Inside a stone lifter's housing, a floor carries a 2.2 kg battery, a 2.4 kg pump and a 2 kg tank on the frame. From the centre of a 15 × 92 mm upright that passes through it, x toward the operator: the frame below is a 76 mm wide channel; pump feet (M5) sit at (64 ± 40, −62 ± 30), tank feet (M5) at (−2 ± 101, 103 ± 38), a drain cock with a 17 mm hexagon at (68, 128), and the battery, 75 × 130 mm in a tray 136 mm long with a 25 mm strap, at (−88, −70). Two teeth of the detachable pad's foot, 5 mm thick and 24 mm wide, rise at (±42.5, 24); the housing is 317 mm wide and 281 mm long inside, takes M4 screws at x = ±110 on both sides and four M4 hinge studs in front, away from the operator, at y = ±92 and ±128, all 13 mm below the floor's top, and lets cooling air out at both ends. Make 300 a year.

Screws must enter from the sides and the front, so the floor is a shallow pan turned upside down. Its 22 mm flanges give those holes a face, with 6 mm of steel below them, and stiffen the sheet under the pump.

It is 2 mm S235, laser-cut, folded, welded to the channel and powder coated. Pressed-in nuts suit that thickness, so the M5 feet get 6.4 mm holes for them and the units bolt down from above.

The width is 316.4 mm, 0.3 mm a side inside the housing, so the screws pull the sides on without bending them far. The length is only 267 mm, which leaves a 7 mm gap at each end for the air.

The upright has 0.5 mm of room all round. The tooth slots are 9 × 24.6 mm, loose across the foot's folds and close along it. They lie off-centre, so a pad turned round cannot seat. A 26 mm hole clears the drain's hexagon.

The part in CadQuery (millimetres):

```python
"""Floor."""

import cadquery as cq

CHANNEL_T = 5
FLOOR_T, FLOOR_TOP, FLOOR_END, FLOOR_H = 2, 108, 133.5, 22  # the cooling air leaves past both ends
FOOT_W = 90
TOOTH_Y = 24
TOOTH_W = 24
SPINE_T = 15
SPINE_W = 92
SHEET = 1.5
HALF_W = 160
INSIDE = HALF_W - SHEET - 0.3
SIDE_SCREWS = [(-110, 95), (110, 95), (-4, 268)]  # x and height, on the same scale as FLOOR_TOP; the floor takes only the first two
HINGE_Y = 110
HINGE_STUDS = (-18, 18)
TANK = (-2, 103)
TANK_FEET = [(x, y) for x in (-101, 101) for y in (-38, 38)]
DRAIN = (70, 25)
PUMP = (64, -62)
PUMP_FEET = [(x, y) for x in (-40, 40) for y in (-30, 30)]
BATTERY, BATTERY_SIZE, STRAP_W = (-88, -70), (75, 130, 130), 25
TRAY = (BATTERY_SIZE[0] + 4 * SHEET, BATTERY_SIZE[1] + 4 * SHEET, 16)


def u_section(plane, width, height, t):
    """Section of a channel that stands on its web."""
    return (
        cq.Workplane(plane)
        .moveTo(-width / 2, height)
        .vLineTo(2 * t)
        .tangentArcPoint((2 * t, -2 * t))
        .hLineTo(width / 2 - 2 * t)
        .tangentArcPoint((2 * t, 2 * t))
        .vLineTo(height)
        .hLine(-t)
        .vLineTo(2 * t)
        .tangentArcPoint((-t, -t))
        .hLineTo(-width / 2 + 2 * t)
        .tangentArcPoint((-t, t))
        .vLineTo(height)
        .close()
    )


def pan(length, width, height, t):
    """A sheet with four flanges and notched corners."""
    lengthwise = u_section("XZ", length, height, t).extrude(width / 2 - 3 * t, both=True)
    crosswise = u_section("YZ", width, height, t).extrude(length / 2 - 3 * t, both=True)
    return lengthwise.union(crosswise)


floor = pan(2 * FLOOR_END, 2 * INSIDE, FLOOR_H, FLOOR_T).rotate((0, 0, 0), (1, 0, 0), 180)

openings = (
    cq.Workplane("XY")
    .rect(SPINE_T + 1, SPINE_W + 1)
    .pushPoints([(BATTERY[0], BATTERY[1] + side * (TRAY[1] + 2) / 2) for side in (-1, 1)])
    .slot2D(STRAP_W + 6, 4)
    .pushPoints([(PUMP[0] + x, PUMP[1] + y) for x, y in PUMP_FEET])
    .circle(3.2)
    .pushPoints([(TANK[0] + x, TANK[1] + y) for x, y in TANK_FEET])
    .circle(3.2)
    .pushPoints([(TANK[0] + DRAIN[0], TANK[1] + DRAIN[1])])
    .circle(13)
    .pushPoints([(side * (FOOT_W - CHANNEL_T) / 2, TOOTH_Y) for side in (-1, 1)])
    .rect(CHANNEL_T + 4, TOOTH_W + 0.6)
    .extrude(-FLOOR_T)
)

side_holes = (
    cq.Workplane("XZ")
    .pushPoints([(x, z - FLOOR_TOP) for x, z in SIDE_SCREWS[:2]])
    .circle(2.7)
    .extrude(HALF_W, both=True)
)

hinge_holes = (
    cq.Workplane("YZ", origin=(-FLOOR_END, 0, 0))
    .pushPoints([(y + dy, SIDE_SCREWS[0][1] - FLOOR_TOP) for y in (-HINGE_Y, HINGE_Y) for dy in HINGE_STUDS])
    .circle(2.25)
    .extrude(FLOOR_T)
)

result = floor.cut(openings).cut(side_holes).cut(hinge_holes)
```
